A sheet-metal cover closes the tub of a panel-washing robot, and this part gives each cover latch something to pull on. Measure from the inner face of the tub's side wall, at the top of its rim. The latch's M5 screw points down and inward at 32.3 degrees below horizontal, and its barrel lands 21.8 mm inboard and 18.6 mm above that datum. The screw reaches 6 mm past the landing. The wall is clear for 40 mm below the rim, except at one of the robot's four latches: there the flange of a track gearmotor stands 2 mm off the wall, its top 37 mm below the rim, and begins 13 mm along the wall from the screw's axis. A person leaning on the robot's hose arm can lift the cover with about 70 N at one latch. It works in damp air, and we need 600 a year.

The screw needs a seat square to its axis, and the wall is vertical, so one bend does the job. I cut the part from 5052 sheet by laser and fold it once: a 19 mm foot lies against the wall, and a lip rises inward to the screw. No tooling is needed.

The lip runs on 11 mm past the screw's axis. The bend carries the most. The 70 N lift acts 21.8 mm from the wall, giving 1.5 N m. Across 30 mm of 2 mm sheet that is 76 MPa, well under the roughly 190 MPa yield. In 1.2 mm sheet it would be 212 MPa, and the lip would stay bent.

The 6.4 mm hole takes a pressed-in M5 nut, since 2 mm of aluminium is too thin for a thread that is used at every service. The foot is spot welded to the wall, which leaves no screw heads outside.

The latch beside the gearmotor sets the foot's length. At 19 mm the foot ends 34.9 mm below the rim, 2.1 mm above the motor's flange. A 22 mm foot would end 37.9 mm below the rim, and its lower corner would touch the flange over 2 by 0.9 mm, with no gap for paint or tolerance.

The part in CadQuery (millimetres):

```python
"""Latch keeper. Angle on the tub wall whose lip carries the latch's nut."""

import math

import cadquery as cq

THIN = 1.2
SKIN = 1.5
SHEET = 2
PLATE = 3
FOAM_SET = 2
CLINCH = {3: (4.2, 6.3, 1.5), 4: (5.4, 7.9, 2), 5: (6.4, 8.7, 2)}  # hole, body, height
TUB_X = 231
RIM_Z = 183
RIM = 21
COVER_X = 205
COVER_Z = 232
LEDGE = 18
LEDGE_Z = RIM_Z + FOAM_SET + THIN
COVER_DROP = COVER_Z - LEDGE_Z
SIDE_RUN = TUB_X + RIM - LEDGE - COVER_X
LATCH_DEPTH = 14

latch = cq.Plane(
    origin=(SKIN - TUB_X + COVER_X + SIDE_RUN / 2, 0, COVER_Z - COVER_DROP / 2 - RIM_Z),
    xDir=(0, 1, 0),
    normal=(COVER_DROP, 0, SIDE_RUN),
)
seat = cq.Workplane(latch).workplane(offset=-LATCH_DEPTH)
tip = seat.plane.toWorldCoords((0, 11, 0))
tip_back = seat.plane.toWorldCoords((0, 11, -SHEET))
knee = seat.plane.origin.z + seat.plane.origin.x * COVER_DROP / SIDE_RUN
knee_back = knee - SHEET * math.tan(math.atan2(SIDE_RUN, COVER_DROP) / 2)
foot = knee - 19  # the foot ends 2.1 above the track gearmotor's flange

keeper = (
    cq.Workplane("XZ")
    .polyline([
        (tip.x, tip.z),
        (0, knee),
        (0, foot),
        (-SHEET, foot),
        (-SHEET, knee_back),
        (tip_back.x, tip_back.z),
    ])
    .close()
    .extrude(15, both=True)
    .edges("|Y")
    .edges(cq.selectors.NearestToPointSelector((0, 0, knee)))
    .fillet(2 * SHEET)
    .edges("|Y")
    .edges(cq.selectors.NearestToPointSelector((-SHEET, 0, knee_back)))
    .fillet(SHEET)
    .cut(seat.circle(CLINCH[5][0] / 2).extrude(PLATE, both=True))
)

result = keeper
```
